An upright wall on a flat foot carries a slide on its front. The slide's overhang and the robot's acceleration try to fold the wall forward. Two of these parts stand behind it and keep the corner square.

Origin: the inner corner of wall and foot.
- Foot: reaches 58 mm back from the wall. Clearance holes for M4 × 14 screws at 14 and 34 mm from the wall; their heads leave 8.5 mm of screw above the foot.
- Wall: 66 mm high. Clearance holes for the same screws at 14 and 40 mm up; 8.5 mm comes through.
- A cable trough passes over one of the two places. Its underside is 45.5 mm above the foot and begins 20 mm from the wall.

The folding moment is about 10 N m for both together. Dry workshop air. We need 800 a year, all alike.

Each rib resists 5 N m, which pulls its upper wall screw with about 5 / 0.04 = 125 N. That is little for M4, so squareness and room matter more than strength.

I mill it from 6061-T6 plate, 10 mm thick, which leaves 3 mm of metal each side of an M4 thread. The two faces that meet foot and wall are milled square, because they set the bracket's angle.

It is 52 mm long and 58 high, within foot and wall. The back edge slants, and 20 mm from the wall it has come down to about 43 mm, so it passes under the trough. Short 6 mm lands at both tips replace sharp points.

The four threads are 10 mm deep, more than the 8.5 that the screws reach. The two nearest the corner run at right angles and stop short of each other. The rib is symmetrical in thickness, so one part serves both places.

CAD program (CadQuery, mm):

```python
"""Bracket rib."""

import cadquery as cq

PITCH = {2.5: 0.45, 3: 0.5, 4: 0.7, 5: 0.8, 6: 1}

THICK = 10
LONG = 52
HIGH = 58
LAND = 6
FOOT_SCREWS = (14, 34)
UPRIGHT_SCREWS = (14, 40)
SCREW = 4
THREAD_DEPTH = 10


def drilled_depth(d, depth):
    """Blind threads are drilled deeper than they are finished."""
    return depth + 2 * PITCH[d]


def core_size(d):
    """The drill that goes first."""
    return round((d - PITCH[d]) * 20) / 20


def tapped_holes(plane, places, d, depth):
    """A pattern of blind tapped holes that run along the plane's normal."""
    threads = cq.Workplane(plane).pushPoints(places).circle(d / 2).extrude(depth)
    cores = cq.Workplane(plane).pushPoints(places).circle(core_size(d) / 2).extrude(drilled_depth(d, depth))
    return threads.union(cores)


rib = (
    cq.Workplane("XZ")
    .polyline([(0, 0), (LONG, 0), (LONG, LAND), (2 * LAND, HIGH - LAND), (LAND, HIGH), (0, HIGH)])
    .close()
    .extrude(THICK / 2, both=True)
    .cut(tapped_holes("XY", [(x, 0) for x in FOOT_SCREWS], SCREW, THREAD_DEPTH))
    .cut(tapped_holes("YZ", [(0, z) for z in UPRIGHT_SCREWS], SCREW, THREAD_DEPTH))
)

result = rib
```
